Each jaw of our carton clamp travels on four rail carriages, and this piece ties them to the upright hanger that holds the jaw. Origin: the clamp's middle; x is the travel, pads closed on a carton.

The carriages are above, at x = 52 and 122, y = ±115. Each has four M4 threads, 5 mm deep, in a 26 mm square. The hanger is a flat aluminium plate standing upright at x = 212.5, up to 274 mm wide. A link rod pulls at (118.3, 40.4) on an 8 mm shoulder screw with an M6 thread. Round the origin a pivot screw's head, 24 mm across, reaches 3 mm below the carriages' face. The link that turns on it carries two more screw heads, 13 mm across and 45 mm from the origin, which reach 5.5 mm below that face. The piece moves 10 mm inward and 40 outward and must stay clear of all three.

Gripping puts 280 N m on the hanger joint, which must not gape. Make 800 a year.

The joint to the hanger decides the thickness. Twelve M8 screws in two rows hold the hanger to the plate's edge. At 10.6 kN each, an edge 31 mm high opens only at 12 x 10.6 kN x 31/6 mm = 660 N m, more than twice the 280 asked. The rows lie 8 mm inside each face.

In plan it is a U. Two arms, 42 mm wide, run under the carriages, and the middle stays open for the pivot screw and the linkage. A window of 42 x 120 mm takes out weight behind the edge.

It is plasma-cut from thick aluminium 6061-T6. The carriages' face and the hanger's edge are then milled in one set-up, because any error in their angle tilts the jaw. Sixteen plain holes pass the carriage screws, and one M6 thread takes the link rod.

The model, in FreeCAD:

```python
"""Slide plate."""

import FreeCAD as App
import Part
from FreeCAD import Vector
import math

X, Z = Vector(1, 0, 0), Vector(0, 0, 1)
PITCH = {3: 0.5, 4: 0.7, 5: 0.8, 6: 1, 8: 1.25, 10: 1.5, 12: 1.75, 16: 2, 20: 2.5}
CLEARANCE = {3: 3.4, 4: 4.5, 5: 5.5, 6: 6.6, 8: 9, 10: 11, 12: 13.5, 16: 17.5, 20: 22}


def polar(r, degrees):
    return r * math.cos(math.radians(degrees)), r * math.sin(math.radians(degrees))


def grid(xs, ys):
    return [(x, y) for x in xs for y in ys]


def both(v):
    return -v, v


def oblong(x0, x1, y0, y1, r=0):
    return [(x0, y0, r), (x1, y0, r), (x1, y1, r), (x0, y1, r)]


def tapped(at, into, m, deep):
    d = round(m - PITCH[m] + 0.01, 1)
    depth = deep + 3 * PITCH[m]
    tools = []
    for p in at:
        tools.append(Part.makeCylinder(m / 2, deep, p, into))
        tools.append(Part.makeCylinder(d / 2, depth, p, into))
        tools.append(Part.makeCone(d / 2, 0, 0.3 * d, p + into * depth, into))
    return tools


def clear(at, into, m, depth):
    return [Part.makeCylinder(CLEARANCE[m] / 2, depth, p, into) for p in at]


def shifted(points, *centres):
    return [(cx + x, cy + y) for cx, cy in centres for x, y in points]


PLATE_T = 12.7
ADAPTER_H = 127
FRAME_TOP = -PLATE_T - ADAPTER_H
FRAME_UNDER = FRAME_TOP - PLATE_T
RAIL_Y = 115
GUIDE_H = 28
CARRIAGES_X, CARRIAGE_SCREWS_AT = (122, 52), grid(both(13), both(13))
SLIDE_TOP = FRAME_UNDER - GUIDE_H
HANGER_X = 212.5
SLIDE_HALF, SLIDE_T = [(HANGER_X, 136), (31, 136, 5), (31, 94, 5), (106, 94, 8)], 31
SLIDE = SLIDE_HALF + [(x, -y, *r) for x, y, *r in SLIDE_HALF[::-1]]
SLIDE_WINDOW = oblong(138, 180, -60, 60, 12)
HANGER_SCREWS = grid((-125, -95, -25, 25, 95, 125), (SLIDE_TOP - 8, SLIDE_TOP - SLIDE_T + 8))  # the joint stays shut to 660 N m
LINK_R = 45
LINK_ANGLE = 116
TIE_L = 138
LINK_PIN = polar(LINK_R, LINK_ANGLE)
SLIDE_PIN = (LINK_PIN[0] + TIE_L, LINK_PIN[1])
SLIDE_SCREWS = clear([Vector(x, y, 0) for x, y in shifted(CARRIAGE_SCREWS_AT, *grid(CARRIAGES_X, both(RAIL_Y)))], Z, 4, SLIDE_T)
SLIDE_HOLES = (
    SLIDE_SCREWS
    + tapped([Vector(*SLIDE_PIN, SLIDE_T)], -Z, 6, 13)
    + tapped([Vector(HANGER_X, y, SLIDE_T - SLIDE_TOP + z) for y, z in HANGER_SCREWS], -X, 8, 18)
)


def corners(points):
    """For each corner (x, y, radius) of a closed outline: where its arc begins, its middle and its end, or the sharp point alone."""
    out = []
    for k, p in enumerate(points):
        here = Vector(*p[:2])
        if len(p) < 3 or not p[2]:
            out.append([here])
            continue
        u, v = [(Vector(*q[:2]) - here).normalize() for q in (points[k - 1], points[(k + 1) % len(points)])]
        half = math.acos(u.dot(v)) / 2
        out.append([here + u * (p[2] / math.tan(half)), here + (u + v).normalize() * (p[2] / math.sin(half) - p[2]), here + v * (p[2] / math.tan(half))])
    return out


def outline(points):
    """A face through the corners (x, y) or (x, y, radius)."""
    arcs = corners(points)
    edges = []
    for arc, following in zip(arcs, arcs[1:] + arcs[:1]):
        if len(arc) == 3:
            edges.append(Part.Arc(*arc).toShape())
        edges.append(Part.LineSegment(arc[-1], following[0]).toShape())
    return Part.Face(Part.Wire(edges))


plate = outline(SLIDE).extrude(Z * SLIDE_T)
window = outline(SLIDE_WINDOW).extrude(Z * SLIDE_T)

result = plate.cut(window).cut(SLIDE_HOLES)
Part.show(result)
```
